An H14 filter, 610 x 610 x 70 mm, stands upright in an air shower cabinet and is pressed back onto a flat seat. Two bars do this, one down each vertical side. Design the bar; we use 1600 a year.

From the filter's centre, M6 studs stand at 295 mm to either side and 308.75 mm up and down. They end 13 mm in front of the filter's face and take lock nuts 7 mm high. The filter's frame is an aluminium channel 70 mm deep, with a wall of 1.5 mm; its front rim is 15 mm wide. The studs locate it vertically; sideways the bars must keep it within 2.5 mm of centre.

The gasket, 15 mm wide, is squeezed from 8 to 5 mm at the studs. Allow 35,700 mm² x 0.03 MPa = 1.1 kN for the whole filter.

The bars go in through a window 630 mm wide, centred on the filter from side to side, which reaches from 440 mm below the filter's centre to 390 mm above it. They have 50 mm in front of the filter. They stand in filtered air, so nothing may flake or rust. One fitter changes the filter from the passage.

Each bar has two jobs: to press on the filter's rim, and to keep the filter from wandering sideways. A Z section does both. It is laser cut from 2 mm stainless 304 and bent; bare passivated metal has no coating to shed into the clean air.

The web, 28 mm wide overall, lies on the rim. The outer leg reaches 12 mm back beside the filter, with its face 2 mm from the edge. The inner leg stands 14 mm forward. Together the legs make the bar about 35 times as stiff as the same strip left flat. Even so, it presses mostly on the filter's corners, and the filter's own frame spreads the pressure between the studs: under the gasket's 15 mm x 0.03 MPa = 0.45 N/mm, a side of the frame bows about 0.1 mm, where the bar alone would bow nearly 4 mm.

The bar is 650 mm long, 16 mm past each stud. Its holes are 7 mm for M6, which lets the fitter push it 0.5 mm closer to the filter before tightening. Web and nut take 9 of the studs' 13 mm, and the nut's corners clear the inner leg by 6 mm.

CAD program (CadQuery, mm):

```python
"""Clamp bar. A Z: its outer leg reaches back beside the filter and centres it.

The origin lies midway between the bar's two studs, on the filter's front face.
x points away from the filter's centre, y along the bar, and z forward, out of the filter.
"""

import cadquery as cq

PLATE = 2
HEPA = 610
FILTER_PLAY = 1.5  # of the filter between its upper and lower studs
STUD_PITCH = (HEPA - 20, HEPA + 6 + FILTER_PLAY)
CLAMP_BAR, CLAMP_HOLE = (26, 14, 650), 7  # coarse holes, which let each bar be pushed 0.5 closer to the filter

width, leg, length = CLAMP_BAR
outer = (HEPA - STUD_PITCH[0]) / 2 + PLATE
inner = outer - width

# The section of formed sheet, with an inside radius of PLATE at each bend
part = (
    cq.Workplane("XZ")
    .moveTo(inner, leg)
    .lineTo(inner, 2 * PLATE)
    .tangentArcPoint((2 * PLATE, -2 * PLATE))
    .lineTo(outer - PLATE, 0)
    .tangentArcPoint((PLATE, -PLATE))
    .lineTo(outer, PLATE - leg)
    .lineTo(outer + PLATE, PLATE - leg)
    .lineTo(outer + PLATE, -PLATE)
    .tangentArcPoint((-2 * PLATE, 2 * PLATE))
    .lineTo(inner + 2 * PLATE, PLATE)
    .tangentArcPoint((-PLATE, PLATE))
    .lineTo(inner + PLATE, leg)
    .close()
    .extrude(length / 2, both=True)
)

holes = (
    cq.Workplane("XY")
    .rarray(STUD_PITCH[0], STUD_PITCH[1], 1, 2)
    .circle(CLAMP_HOLE / 2)
    .extrude(PLATE)
)

result = part.cut(holes)
```
